- Protects a motor's leads where they leave its housing through a metal slot.
- Datum: slot centre, and the outer face of the arm plate.
- Slot: 13 x 6 mm with round ends, through the 4 mm plate and the 2.5 mm housing roof beneath it.
- Leads: three of 1.4 mm and a six-core ribbon 1 mm thick. Their plugs are already fitted and need the bare slot to pass.
- A circuit board lies 5 mm above the plate.
- The wearer's movement shakes the leads; there is no other load.
- It must not slip through into the motor.
- 200 pieces a year.

The plugs need the whole slot, so the bush has to go in after them. That calls for a slit, and for a material that springs open without cutting insulation. I print it in PA12: the piece is tiny, and at 200 a year a mould would not pay.

The body is 12.6 x 5.6 mm, which leaves 0.2 mm a side in the slot. A 0.9 mm wall leaves a way of 10.8 x 3.8 mm, enough for the leads. A 1.8 mm slit would let each 1.4 mm lead slip in sideways, but out again too: the slot's bare metal is only 1.1 mm away, past the wall and the play, and a shaken lead would chafe on it. So the slit is 0.6 mm wide, less than the ribbon's 1 mm; before the bush goes into the slot, it is sprung open by 0.8 mm to let each 1.4 mm lead in.

A flange 15 x 8 mm and 1 mm thick rests on the plate and keeps the bush from falling through. It leaves 4 mm under the board. The body runs 0.5 mm past the roof, so the lower metal edge is covered too. The flange does not stop the bush from climbing, and 3 mm of lift would bare the whole roof, so I glue the flange to the plate.

CAD program (FreeCAD, mm):

```python
"""Lead bush. Lines the slot in the radial arm and the motor housing. It is slit, and goes round the leads after their plugs have passed.
The slot's centre is x = y = 0, and the arm plate's outer face is z = 58 (ARM_TOP)."""

import FreeCAD as App
import Part
from FreeCAD import Vector

CROWN = 54
MOTOR_ROOF = 51.5
LEAD_SLOT = (13, 6)
LEAD_WALL = 0.9
LEAD_SLIT = 0.6  # narrower than the thinnest lead: it is sprung open to let the leads in
ARM_T = 4
ARM_TOP = CROWN + ARM_T


def slot(more, z0, z1):
    length, width = [size + more for size in LEAD_SLOT]
    r = width / 2
    y = length / 2 - r
    a, b = Vector(r, -y, z0), Vector(r, y, z0)
    c, d = Vector(-r, y, z0), Vector(-r, -y, z0)
    wire = Part.Wire([
        Part.LineSegment(a, b).toShape(),
        Part.Arc(b, Vector(0, length / 2, z0), c).toShape(),
        Part.LineSegment(c, d).toShape(),
        Part.Arc(d, Vector(0, -length / 2, z0), a).toShape(),
    ])
    return Part.Face(wire).extrude(Vector(0, 0, z1 - z0))


bush = slot(-0.4, MOTOR_ROOF - 0.5, ARM_TOP)
bush = bush.fuse(slot(2, ARM_TOP, ARM_TOP + 1))
bush = bush.cut(slot(-0.4 - 2 * LEAD_WALL, MOTOR_ROOF - 0.5, ARM_TOP + 1))
bush = bush.cut(Part.makeBox(LEAD_SLOT[1], LEAD_SLIT, ARM_TOP + 1 - (MOTOR_ROOF - 0.5), Vector(0, -LEAD_SLIT / 2, MOTOR_ROOF - 0.5)))

result = bush.removeSplitter()
Part.show(result)
```
